Design the insulating end piece over which a stator coil turns from one slot to the next. There are twelve teeth with two ends each: 24 per motor, 60,000 a year.

Datum: motor axis and the end face of the steel stack. The tooth is 13 mm wide from 48 to 74.5 mm out. Toward the bore it flares, its underside sloping at 53 degrees from the tooth's side. A 3 mm hole lies on its centre line at 78.5 mm. The rotor's radius is 43.5 mm and the housing's is 83 mm at one end, 84 mm at the other.

The coil is 1.4 mm wire, wound tight by a needle. Above its seat it builds up 4.2 mm near the bore and 10.8 mm at the outside. A carrier for the connections rests on the outer part, 15 mm above the stack. Slot film stands out 1.5 mm beside the tooth. Expect 155 °C, then potting in epoxy.

Sixty thousand a year and an insulating shape with walls mean injection moulding. PPS with 40 % glass stays stiff at 155 °C under the wire's pull.

The wire lies on a saddle 3.5 mm high, with 2 mm radii on its upper edges so the enamel isn't bent sharply. Two walls 2.2 mm thick keep the turns in place. The inner one is 9.5 mm high, above the coil's 7.7 mm; the outer one is 15 mm, above 14.3 mm, and carries the connection carrier.

The inner wall follows the tooth's flare and widens to 16 mm, so the slot film's edges overlap it. Behind the outer wall a 2 mm foot reaches 81.5 mm from the axis, clear of the housing. Its 2.8 mm peg locates the cap until the coil ties it down.

A recess under the saddle leaves a 2 mm floor, close to the walls' thickness, so it cools evenly.

The model, in CadQuery:

```python
"""Tooth cap. Lies on the end of the tooth at +x: a saddle for the wire between two walls, and a foot with a peg."""

import math
import cadquery as cq

DRAFT = 2
TEETH = 12
TOOTH_ANGLE = 360 / TEETH
TOOTH_W, TOOTH_NECK, TOOTH_ROOT = 13, 48, 74.5  # width, and its ends from the axis
TIP_R = 46.5
SLOT_MOUTH = 4.5
PEG_R, PEG_HOLE = 78.5, 3
CAP_FLOOR, CAP_WALL, CAP_FOOT = 3.5, 2.2, 2
CAP_INNER, CAP_OUTER = (16, 9.5), (34, 15)  # the two walls: width, height
COIL_CORNER = 2


def swung(point, angle):
    """A corner (x, y), turned about the axis."""
    x, y = point
    a = math.radians(angle)
    return (x * math.cos(a) - y * math.sin(a), x * math.sin(a) + y * math.cos(a))


def tip_slope():
    """In radians, from a tooth's side to the underside of its tip."""
    x, y = swung((TIP_R, -SLOT_MOUTH / 2), TOOTH_ANGLE / 2)
    return math.atan2(y - TOOTH_W / 2, TOOTH_NECK - x)


def rounded_block(x, length, width, radius, height, taper):
    """A drafted block with rounded corners, standing on z = 0 and centred at x."""
    profile = cq.Sketch().rect(length, width).vertices().fillet(radius).reset()
    return cq.Workplane("XY", origin=(x, 0, 0)).placeSketch(profile).extrude(height, taper=taper)


inner, outer, wing = TOOTH_NECK - CAP_WALL / 2, TOOTH_ROOT + CAP_WALL / 2, CAP_INNER[0] / 2
tip = [(TOOTH_NECK - CAP_WALL, wing), (TOOTH_NECK - (wing - TOOTH_W / 2) / math.tan(tip_slope()), wing), (TOOTH_NECK, TOOTH_W / 2)]

# the inner wall follows the tooth's tip, so that the liners' lips lap it
inner_wall = (
    cq.Workplane("XY")
    .polyline([(x, -y) for x, y in tip] + tip[::-1])
    .close()
    .extrude(CAP_INNER[1], taper=1)
    .edges("not(<Z or >Z)")
    .fillet(0.5)
)

saddle_top = TOOTH_W / 2 - CAP_FLOOR * math.tan(math.radians(DRAFT))
saddle = (
    cq.Workplane("YZ", origin=(inner, 0, 0))
    .polyline([(-TOOTH_W / 2, 0), (TOOTH_W / 2, 0), (saddle_top, CAP_FLOOR), (-saddle_top, CAP_FLOOR)])
    .close()
    .extrude(outer - inner)
    .edges("|X and >Z")
    .fillet(COIL_CORNER)
)

outer_wall = rounded_block(outer, CAP_WALL, CAP_OUTER[0], 0.6, CAP_OUTER[1], 1)
foot = rounded_block((outer + PEG_R + 3) / 2, PEG_R + 3 - outer, 9, 0.6, CAP_FOOT, 1)
peg = (
    cq.Workplane("XY", origin=(PEG_R, 0, 0))
    .workplane(invert=True)
    .circle(PEG_HOLE / 2 - 0.1)
    .extrude(3, taper=DRAFT)
)
pocket = rounded_block(
    (inner + outer) / 2, outer - inner - 2 * CAP_WALL, TOOTH_W - 2 * CAP_WALL, 1, CAP_FLOOR - CAP_FOOT, DRAFT
)

result = inner_wall.union(saddle).union(outer_wall).union(foot).union(peg).cut(pocket)
```
